Twelve motor leads rise through a fixed steel tube in the middle of a robot's waist. As the robot turns 170° each way, the greased bundle twists and rubs inside. This part keeps the leads off the steel.

Requirements, with heights from the tube's lower end face:

- Tube: 50 mm bore, 150 mm long. The top 8 mm is opened out to 53 mm.
- Bundle: about 38 mm across. It must lie loosely.
- The leads arrive from below at a slant and must not touch the tube's lower edge.
- A cover that turns with the robot passes 2 mm above the tube's top. Its ring spans 48 to 64 mm in diameter.
- The part must neither turn nor drop out.
- Yearly need: 150.

Leads that rub for years want a slippery wall that grease does not attack, so I choose acetal. At 150 a year it is turned from tube, without a mould.

The bore is 45 mm, which leaves 3.5 mm round the bundle. The body is 49.6 mm outside and slides down the tube with 0.2 mm all round, so its wall is 2.3 mm.

Only a collar at the top holds it. The collar is 8 mm high and 53.3 mm across, a press fit of 0.3 mm in the tube's recess. It sits on the recess's step, so the liner cannot drop. It ends flush with the tube, and the turning cover just above keeps it from climbing out.

The press fit must keep the liner from turning in the cold too. Acetal shrinks about 0.1 mm per metre and kelvin more than steel, which is 0.0053 mm per kelvin on 53 mm. So a press fit of 0.08 mm is gone 15 K below the fitting temperature, and creep eats into it as well. One of 0.3 mm lasts for 57 K, and still for 28 K once creep has halved it. It narrows the bore at the collar by about 0.3 mm, which leaves 3.3 mm round the bundle there.

At the bottom the liner stands 4 mm out of the tube, so slanting leads meet plastic and not the steel edge. Over its last 6 mm the bore widens from 45 to 47 mm. Both edges of the bore are rounded by 0.5 mm, as slanting, twisting leads would chafe on sharp ones.

CAD program (OpenSCAD, mm):

```openscad
// Tube liner, upright as it stands in the tube. z = 0 lies 5 mm above the tube's lower end face, so the tube runs from z = -5 to 145.

$fn = 180;

LEAD_IN = 0.5;
TUBE_BORE = 50;
TUBE_L = 145;
// the leads turn in acetal; its collar is pressed into the tube, under the cap
TUBE_LINER_BORE = 45;
TUBE_LINER_COLLAR = [53, 8];  // diameter, length
TUBE_LINER_END = -9;
TUBE_LINER_PRESS = 0.3;  // interference of the collar, enough for cold and creep
TUBE_LINER_EDGE = 0.5;  // rounding of the bore's edges, for the leads

C = "chamfer";
ARC_STEPS = 12;

function xy(p) = [p[0], p[1]];
function unit(v) = v / norm(v);

// The two ends of a chamfer at p; a and b point along its edges.
function chamfered(p, a, b) = [p + a * LEAD_IN, p + b * LEAD_IN];

// The arc that rounds an outer corner p, counterclockwise.
function rounded(p, a, b, r) =
    let (
        half = acos(a * b) / 2,
        inward = unit(a + b),
        centre = p + inward * r / sin(half),
        middle = atan2(-inward[1], -inward[0])
    )
    [for (i = [0 : ARC_STEPS])
        let (t = middle + (90 - half) * (2 * i / ARC_STEPS - 1))
        centre + r * [cos(t), sin(t)]];

// The profile of a turned piece from corners [r, z], counterclockwise; a corner marked C is chamfered, and one with a radius is rounded.
function stepped(steps) =
    let (n = len(steps))
    [for (i = [0 : n - 1])
        let (
            p = xy(steps[i]),
            a = unit(xy(steps[(i + n - 1) % n]) - p),
            b = unit(xy(steps[(i + 1) % n]) - p),
            edge = steps[i][2]
        )
        each edge == C ? chamfered(p, a, b)
            : is_num(edge) ? rounded(p, a, b, edge)
            : [p]];

TUBE_COLLAR_Z = TUBE_L - TUBE_LINER_COLLAR[1];
COLLAR_R = (TUBE_LINER_COLLAR[0] + TUBE_LINER_PRESS) / 2;
TUBE_LINER = stepped([
    [TUBE_LINER_BORE / 2, TUBE_LINER_END + 6],
    [TUBE_LINER_BORE / 2 + 1, TUBE_LINER_END, TUBE_LINER_EDGE],
    [TUBE_BORE / 2 - 0.2, TUBE_LINER_END, C],
    [TUBE_BORE / 2 - 0.2, TUBE_COLLAR_Z],
    [COLLAR_R, TUBE_COLLAR_Z, C],
    [COLLAR_R, TUBE_L, C],
    [TUBE_LINER_BORE / 2, TUBE_L, TUBE_LINER_EDGE]
]);

module liner() {
    rotate_extrude()
        polygon(TUBE_LINER);
}

liner();
```
